Two of these hold up the tail of a 430 g camera aircraft when it stands on a path or a table. That makes 120,000 a year.

The belly is flat and 18 mm above the ground. A peg points down from it, 2.4 x 6.4 mm at its root with rounded corners, 8 mm long, tapering 0.7 degrees a side. The long side of the peg runs fore and aft. The peg stands on the belly's cover, whose edge runs 1.7 mm outboard of the peg's middle; beyond it the body goes on flush. A screw head lies 14 mm ahead of the peg.

In a clumsy landing one foot may take the whole weight, 4.3 N, with a knock on top. It must not slip on a smooth table or mark it, and it must not come off in the bag.

A knock and a smooth table both ask for something soft, so the foot is one piece of TPU, injection moulded. It is glued on the peg.

It is a tapered block: 7 x 12 mm against the belly, 6 x 9.6 mm near the ground. The wide top spreads the load and reaches 1.8 mm past the cover's edge onto the body. The bottom edge is bevelled by 0.6 mm so that it doesn't catch.

The socket follows the peg's taper with 0.02 mm a side for glue. It is 16 mm deep, twice the peg's length. The lower half stays hollow, so the foot gives there first in a landing. A 2 mm sole closes it. At the top 2.3 mm of rubber stands on each side of the peg.

The mould parts at the top face, and the core that forms the socket pulls straight out.

CAD program (FreeCAD, mm):

```python
"""Rear foot."""

import math

import FreeCAD as App
import Part
from FreeCAD import Vector

DRAFT = 0.7
GLUE = 0.04  # on the diameter of a bonded seat
BELLY = 18
REAR_FOOT = (7, 12)
FOOT_PEG = (2.4, 6.4)


def slope(angle):
    return math.tan(math.radians(angle))


def outline(wide, long, r, z, inset=0.0):
    """A closed wire round a centred rectangle with corner radius r at height z, moved inward by inset."""
    x, y, r = wide / 2 - inset, long / 2 - inset, r - inset
    arcs = []
    for sx, sy, start in [(-1, -1, 180), (1, -1, 270), (1, 1, 0), (-1, 1, 90)]:
        centre = Vector(sx * (x - r), sy * (y - r), z)
        arcs.append([
            centre + Vector(r * math.cos(math.radians(a)), r * math.sin(math.radians(a)), 0)
            for a in (start, start + 45, start + 90)
        ])
    edges = []
    for arc, after in zip(arcs, arcs[1:] + arcs[:1]):
        edges.append(Part.Arc(*arc).toShape())
        edges.append(Part.LineSegment(arc[2], after[0]).toShape())
    return Part.Wire(edges)


def blend(*wires):
    """A solid with straight sides through the wires."""
    return Part.makeLoft(list(wires), True, True)


def foot_peg(size, top, long, play=0.0):
    """Narrows from the top down."""
    r = 0.4 * min(size)
    return blend(
        outline(*size, r, top, -play),
        outline(*size, r, top - long, -play + long * slope(DRAFT)),
    )


size = REAR_FOOT
peg = FOOT_PEG
high = BELLY

sole = (size[0] - 1, 0.8 * size[1], 1.6)
foot = blend(outline(*sole, 0, 0.6), outline(*sole, 0.6), outline(*size, 2, high))

result = foot.cut(foot_peg(peg, high, high - 2, play=GLUE / 2))
Part.show(result)
```
